Seen through the window in the robot's nose, the wiring behind the laser scanner must disappear, and nothing shiny may reflect the beam. Please design the screen.

Datum: top of the scanner's steel bridge, on the scanner's axis; y forward, z up, in mm.
- Scanner: 80 x 80, stands on your part; M4 screws come up through the bridge at x ±20. Its plugs reach x ±49, and leads come down from above, 64 to one side and 69 to the other.
- Window: 139 wide, from z 52 to 84, about 41 ahead. The beam fans out 60° each side.
- Nose panel: inner face 35 ahead at x ±80.
- Electronics tray: begins 48 behind.
- The bridge's own M5 screws, with 9 mm washers, lie below at x ±56 and are fitted last, from above.

No load. 2,000 a year.

A box open at front and top hides what lies behind, and lets the leads in from above. One laser-cut blank of 2 mm aluminium gives floor, back and both sides with three folds. Matt black powder coat keeps it from reflecting.

It is 160 mm wide over its side walls, so the leads at 64 and 69 mm pass inside the walls. The back stands 46 mm behind the axis, 2 mm short of the tray. The walls rise to z 87, above the window's top edge at 84. The side walls end 33 mm ahead of the axis; seen from there their front edges lie about 67° off straight ahead, outside the 60° fan. They reach so far because the nose curves, and the window's side edges lie only 37 mm ahead: if the walls ended at 27 mm, one would look past them at leads outside the box from more than about 48° off straight ahead. At 33 mm they hide those leads up to about 70°, and stay 2 mm clear of the nose panel.

The floor is clamped between scanner and bridge, so it needs no screws of its own: two 4.5 mm holes pass the scanner's. Two 12 mm holes at ±56 let the bridge's screws and their washers through. The rear corners are left open by 6 mm, which keeps the folds apart. Over the full height, such slots would each show a strip of the wiring about 5 mm wide through the window. So from z 6 up, the back widens from 148 to 172 mm, and stands behind the ends of the side walls and 6 mm past them. A gap of 4 mm remains between the walls' ends and the back. Through the window one looks into it at no more than 62° off straight ahead, and the back, reaching 8 mm beyond the walls' inner faces, covers it up to 63°.

The model, in CadQuery:

```python
"""Scanner shroud. A black box, open to the front, that closes the nose's window behind the scanner. The bridge's screws are driven through its floor.
Drawn in the robot's coordinates: the front is toward -y, and the brief's datum lies at y -485, z 85."""

import cadquery as cq

SCAN_Z = 153
SCANNER_Y = -485
SCANNER_BEAM = 66
SCANNER_BOLT = 20
SCANNER_FOOT = 56
SCANNER_Z = SCAN_Z - SCANNER_BEAM
TRAY_T = 2
CLEARANCE = {3: 3.4, 4: 4.5, 5: 5.5, 6: 6.6, 8: 9, 10: 11}

SCANNER_FEET = [(side * SCANNER_FOOT, SCANNER_Y) for side in (1, -1)]
SCANNER_HOLES = [(s * SCANNER_BOLT, SCANNER_Y) for s in (1, -1)]
SHROUD_HALF, SHROUD_FRONT, SHROUD_BACK, SHROUD_TOP = 80, -518, -439, 172      # outside
SHROUD_CORNER, DRIVER_HOLE = 3 * TRAY_T, 12      # the corners are open by so much, and the back reaches as far past the sides
SHROUD_Z = SCANNER_Z - TRAY_T

t, half, side = TRAY_T, SHROUD_HALF - SHROUD_CORNER, SHROUD_BACK - SHROUD_CORNER
outside = cq.Workplane("XY", origin=(0, SHROUD_FRONT, SHROUD_Z))
inside = cq.Workplane("XY", origin=(0, SHROUD_FRONT, SCANNER_Z))

# the floor with its two sides
right = (
    outside.box(2 * SHROUD_HALF, side - SHROUD_FRONT, SHROUD_TOP - SHROUD_Z, centered=(True, False, False))
    .edges("|Y and <Z").fillet(2 * t)
    .cut(
        inside.box(2 * (SHROUD_HALF - t), side - SHROUD_FRONT, SHROUD_TOP - SCANNER_Z, centered=(True, False, False))
        .edges("|Y and <Z").fillet(t)
    )
)

# the floor with its back
rear = (
    outside.box(2 * half, SHROUD_BACK - SHROUD_FRONT, SHROUD_TOP - SHROUD_Z, centered=(True, False, False))
    .edges("|X and <Z and >Y").fillet(2 * t)
    .cut(
        inside.box(2 * half, SHROUD_BACK - t - SHROUD_FRONT, SHROUD_TOP - SCANNER_Z, centered=(True, False, False))
        .edges("|X and <Z and >Y").fillet(t)
    )
)

# above its fold the back widens, to cover the open corners
cover = cq.Workplane("XY", origin=(0, SHROUD_BACK - t, SHROUD_Z + SHROUD_CORNER)).box(
    2 * (SHROUD_HALF + SHROUD_CORNER), t, SHROUD_TOP - SHROUD_Z - SHROUD_CORNER, centered=(True, False, False)
)

holes = (
    cq.Workplane("XY", origin=(0, 0, SHROUD_Z))
    .pushPoints(SCANNER_FEET)
    .circle(DRIVER_HOLE / 2)
    .pushPoints(SCANNER_HOLES)
    .circle(CLEARANCE[4] / 2)
    .extrude(t)
)

result = right.union(rear).union(cover).cut(holes)
```
